- Three of these pins locate a 300 mm wafer carrier on the sliding dock plate of a load port. People set the carrier down by hand.
- Datum: the plate's top face, on the pin's axis.
- Above it, SEMI E57 asks for a pin 12 mm in diameter and 13 mm high. The carrier's plastic base has 90° vee grooves, 29 mm wide at the datum and 14.5 mm deep, whose flanks must rest on the pins.
- Below it, the aluminium plate is 10 mm thick and has an 8 mm through hole for each pin. One pin stands over the slide's table, which lies against the plate's underside.
- Load: a full carrier of 9 kg, which may land on one pin first. The dock pushes sideways with up to 72 N.
- Cleanroom, day and night; no loose particles or flaking surfaces.
- Four ports a machine, 20 machines: 240 pins a year.

Everything about this pin is round, so it is turned from 304 bar. Carriers slide on it whenever they are set down. Bare stainless steel, passivated, has no coating to wear off.

The top is a 45° cone, straight from 9.7 to 12.1 mm height, with its tip at 13 mm. It matches the flanks of the 90° groove, so they touch along a line instead of at an edge. The tip stays 1.5 mm below the groove's bottom. Radii of 4 and 3 mm at the cone's ends keep sharp edges off the plastic.

The stem is 8.03 mm in diameter, a press fit in the 8 mm hole, with a tapered end to start it. The 12 mm head forms a shoulder that stops on the plate and sets the height. The stem is 10 mm long and ends flush, because the slide's table lies directly below.

If one pin takes all 72 N at 12 mm height, the stem sees 32 × 72 × 12 / (π × 8³) = 17 N/mm², which is little for 304.

The part in build123d (millimetres):

```python
"""Kinematic pin."""

from build123d import *

PRESS = 0.03
DOCK_PLATE = 10
ADD = Mode.ADD


def outline(points):
    """A sketch through (u, v) corners; a third number rounds that corner."""
    with BuildSketch() as sketch:
        Polygon(*[p[:2] for p in points], align=None)
        for u, v, radius in (p for p in points if len(p) > 2):
            fillet(sketch.vertices().sort_by_distance((u, v, 0))[0], radius)
    return sketch.sketch


def turned(profile, mode=ADD):
    """An (r, z) profile revolved about z."""
    add(revolve(outline(profile).moved(Plane.XZ.location), Axis.Z, mode=Mode.PRIVATE), mode=mode)


with BuildPart() as piece:
    turned([(0, -DOCK_PLATE), (3.5, -DOCK_PLATE), (4 + PRESS / 2, 1 - DOCK_PLATE), (4 + PRESS / 2, 0), (6, 0), (6, 8.5, 4), (1.5, 13, 3), (0, 13)])  # SEMI E57

result = piece.part
```
